- Drives a toothed belt from a servo motor in a robot's wrist drive.
- Distances are from the motor's mounting face, along the shaft.
- Shaft: 14 mm across, ending at 30 mm, with a 5 mm wide key.
- The motor's 50 mm pilot ends at 3 mm, and a mounting plate round it at 5 mm.
- Belt: HTD 5M, 9 mm wide, its middle at 23 mm. The ratio asks for 20 teeth.
- The pulley at the belt's other end has no flanges, so this one must keep the belt from wandering.
- A separate ring, 24 mm bore and 1.5 mm thick, is pressed on the outer end as a side guide.
- Torque 1.3 N m continuous, 2.3 N m peak, in both directions, at up to 5,000 rpm.
- Three per robot, 900 a year.

Twenty teeth of 5 mm pitch give a 31.8 mm pitch circle, and the peak belt pull is 2.3 N m / 15.9 mm = 145 N. Light 7075-T6 carries that and adds little inertia. The blank is turned, the grooves are milled, and the part is anodised against belt wear.

The toothed rim is 11 mm wide, 2 mm more than the belt. A 37 mm flange is turned on at the motor's side. The other side stays open so that the cutter can pass along the grooves; a 24.08 mm seat there takes the pressed ring.

A 30 mm hub fills the shaft from 6 to 16 mm, 1 mm clear of the mounting plate. It has an M4 thread over the keyway, so that the set screw presses on the key and does not mark the shaft.

The part in CadQuery (millimetres):

```python
"""Small pulley. Its teeth are centred on z = 0, and its hub lies behind them, toward the motor, whose mounting face is at z = -23."""

import math
import cadquery as cq

LEAD_IN = 0.3  # chamfer on the square outside corners
BELT_PITCH, BELT_LINE, BELT_PLANE = 5, 0.57, 23  # plane: the belt's middle, from the motor's face
DEEP, ROOT, FLANK, TIP = 2.2, 1.6, 6, 0.5  # the pulley's groove for the belt's tooth: radii, and the flanks' flare in degrees
FEW = 20
WIDE, HUB, START, SEAT, PRESS = 11, 30, 6, 24, 0.08
flange, thick = 37, 1.5
bore, key = 14, 5
key_top = bore / 2 + 2  # DIN 6885: the key stands so far from the axis, and the hub's keyway 0.3 further
screw, screw_depth = 4, 7.5

half = WIDE / 2
back = START - BELT_PLANE
rim_d = round(FEW * BELT_PITCH / math.pi - 2 * BELT_LINE, 2)


def disc(d, z0, z1):
    return cq.Workplane("XY", origin=(0, 0, z0)).circle(d / 2).extrude(z1 - z0)


def arc(a, b, c):
    """Where a corner's arc begins, its middle, and where it ends."""
    p, r = cq.Vector(*b[:2]), b[2]
    u, v = (cq.Vector(*a[:2]) - p).normalized(), (cq.Vector(*c[:2]) - p).normalized()
    angle = u.getAngle(v) / 2
    leg = r / math.tan(angle)
    return p + u * leg, p + (u + v).normalized() * (r / math.sin(angle) - r), p + v * leg


def groove_outline():
    """The groove on +x: from the rim over a tip radius, down a flaring flank, round the root and out again."""
    r, flare = rim_d / 2, math.radians(FLANK)
    root = ROOT * math.tan(math.pi / 4 - flare / 2)
    mouth = root + DEEP * math.tan(flare)
    x = math.sqrt(r * r - mouth * mouth)
    beyond = mouth + 1.5 * TIP
    side = [(r + 3, beyond, 0), (x - (beyond - mouth) * mouth / x, beyond, 0), (x, mouth, TIP), (r - DEEP, root, ROOT)]
    return side + [(px, -py, pr) for px, py, pr in reversed(side)]


def groove():
    corners = groove_outline()
    path = cq.Workplane("XY", origin=(0, 0, -half)).moveTo(*corners[0][:2])
    for a, b, c in zip(corners, corners[1:], corners[2:]):
        if b[2]:
            begin, middle, end = arc(a, b, c)
            path = path.lineTo(begin.x, begin.y).threePointArc((middle.x, middle.y), (end.x, end.y))
        else:
            path = path.lineTo(*b[:2])
    return path.lineTo(*corners[-1][:2]).close().extrude(WIDE)


pulley = (
    disc(HUB, back, -half - thick)
    .union(disc(flange, -half - thick, -half).edges("%CIRCLE").chamfer(LEAD_IN))
    .union(disc(rim_d, -half, half).faces(">Z").edges().chamfer(LEAD_IN))
    .union(disc(SEAT + PRESS, half, half + thick))
    .cut(disc(bore, back, half + thick))
    .faces("<Z or >Z")
    .edges()
    .chamfer(LEAD_IN)
)

gap = groove().val()
pulley = pulley.cut(cq.Workplane("XY").polarArray(0, 0, 360, FEW).eachpoint(lambda loc: gap.moved(loc)))

keyway = cq.Workplane("XY", origin=(0, 0, back)).box(key_top + 0.3, key, half + thick - back, centered=(False, True, False))
pulley = pulley.cut(keyway)

# the set screw's hole opens into the keyway
set_screw = cq.Workplane("YZ", origin=(HUB / 2, 0, back + 5)).circle(screw / 2).extrude(-screw_depth)
pulley = pulley.cut(set_screw)

result = pulley
```
